- Closes the underside of a small quadcopter's fuselage, and lets its electronics cool and look down.
- Datum: floor level under the craft's centre; z up, nose toward -y. Sizes in mm.
- Fuselage edge above: z 8.4, 36 wide, from y -36 (a nose arc of radius 27) to y 35.
- Four frame bosses, 3.4 across, end at z 7.8 at (±12, -27) and (±12, 31.2). Each has a pilot for a 1.4 x 4 screw with a head 2.7 across and 1.15 high.
- Heat spreader: 18 x 26, centred at y -5, underside at z 6.9. Lead plugs reach down to z 6.85.
- Downward lens: 4.2 across at (0, 14), ending at z 5.4. Range sensor at (0, 22.5).
- Stay at least 4 above the floor. The landing feet carry the craft, so only handling loads arise.
- Dry rooms; 20 a year.

With only handling loads and 20 a year, a 1 mm shell in sintered PA12 is enough, and it needs no mould.

The floor's outside lies at z 5 and its inside at z 6. That leaves 0.85 mm under the lead plugs and 0.9 mm under the heat spreader. Twenty slots of 9.5 x 1.4 mm lie below the spreader and just ahead of it, with 1.6 mm of floor between each slot and the next one behind it. The lens gets a 5.2 mm hole, 0.5 mm clear all round, and its end stays inside the floor's thickness. The range sensor looks through a 7 x 4.6 mm window.

At each screw, a 4 mm recess fits over the frame's boss with 0.3 mm of play a side, so the bosses also locate the cover. The screw clamps a 0.8 mm web, which leaves 3.2 mm of its length for the frame. Its head sits 0.85 mm inside the floor's outer face, so nothing stands out below.

The part in build123d (millimetres):

```python
"""Belly cover."""

import math
from build123d import *

UP = (Align.CENTER, Align.CENTER, Align.MIN)
DOWN = (Align.CENTER, Align.CENTER, Align.MAX)
THIN = 0.8  # least sintered wall
HALF_W, NOSE_Y, TAIL_Y, NOSE_R, CORNER_R, WALL = 18, -39, 35, 27, 5, 1
BELLY_Z = 5
SEAM_Z = 8.4
BELLY_ROWS = [(BELLY_Z, 2.2, 8, 1.6), (6.4, 0.7, 5.4, 0.5), (SEAM_Z - 0.1, 0, 3.1, 0)]
BELLY_ROOM_ROWS = [(BELLY_Z + WALL, 1.6, 7, 1.1), (6.9, 0.5, 5.1, 0.35), (SEAM_Z, 0, 3.4, 0)]
SCREW_D = 1.4
SCREW_HEAD = 2.7
BOSS_D = 3.4
BELLY_SCREWS = [(x, y) for x in (-12, 12) for y in (-27, 31.2)]
BELLY_BOSS_Z, BELLY_BOSS_D, BELLY_PLAY = 7.8, 5.6, 0.3
VENT_L, VENT_W, VENT_PITCH, VENT_ROWS = 9.5, 1.4, 3, 10
FLOW_LENS_D, RANGE_WINDOW = 4.2, (7, 4.6)
FLOW_Y = 14
RANGE_Y = 22.5
SPREADER_Y = -5


def plan(z, side, nose, tail):
    """The fuselage's outline at one height."""
    half, front, rear = HALF_W - side, NOSE_Y + nose, TAIL_Y - tail
    cheek = front + NOSE_R - math.sqrt(NOSE_R**2 - half**2)
    with BuildSketch(Plane.XY.offset(z)) as outline:
        with BuildLine():
            ThreePointArc((-half, cheek), (0, front), (half, cheek))
            Polyline((half, cheek), (half, rear), (-half, rear), (-half, cheek))
        make_face()
        fillet(outline.vertices(), CORNER_R - min(side, 2))
    return outline.sketch


def plans(rows, wall=0):
    """Outlines for a loft; with a wall, those of the room inside, which allows for the nose's slope."""
    return [plan(z, side + wall, nose + 1.3 * wall, tail + wall) for z, side, nose, tail in rows]


top = BELLY_ROWS[-1][0]
with BuildPart() as part:
    loft(plans(BELLY_ROWS))
    loft(plans(BELLY_ROOM_ROWS, WALL), ruled=True, mode=Mode.SUBTRACT)
    with BuildSketch(Plane.XY.offset(top)), Locations(*BELLY_SCREWS):
        Circle(BELLY_BOSS_D / 2)
    extrude(amount=BELLY_Z + THIN - top)
    with Locations(*[(x, y, BELLY_BOSS_Z) for x, y in BELLY_SCREWS]):
        Cylinder(BOSS_D / 2 + BELLY_PLAY, 1, align=UP, mode=Mode.SUBTRACT)
        Cylinder(SCREW_D / 2 + BELLY_PLAY, 3, mode=Mode.SUBTRACT)
        with Locations((0, 0, -THIN)):
            Cylinder(SCREW_HEAD / 2 + BELLY_PLAY + 0.1, 3, align=DOWN, mode=Mode.SUBTRACT)
    with BuildSketch(Plane.XY.offset(BELLY_Z)):
        with Locations((0, SPREADER_Y - 2)), GridLocations(VENT_L + 2.5, VENT_PITCH, 2, VENT_ROWS):
            SlotOverall(VENT_L, VENT_W)
        with Locations((0, FLOW_Y)):
            Circle(FLOW_LENS_D / 2 + 0.5)
        with Locations((0, RANGE_Y)):
            RectangleRounded(*RANGE_WINDOW, 1.5)
    extrude(amount=WALL + 0.1, mode=Mode.SUBTRACT)

result = part.part
```
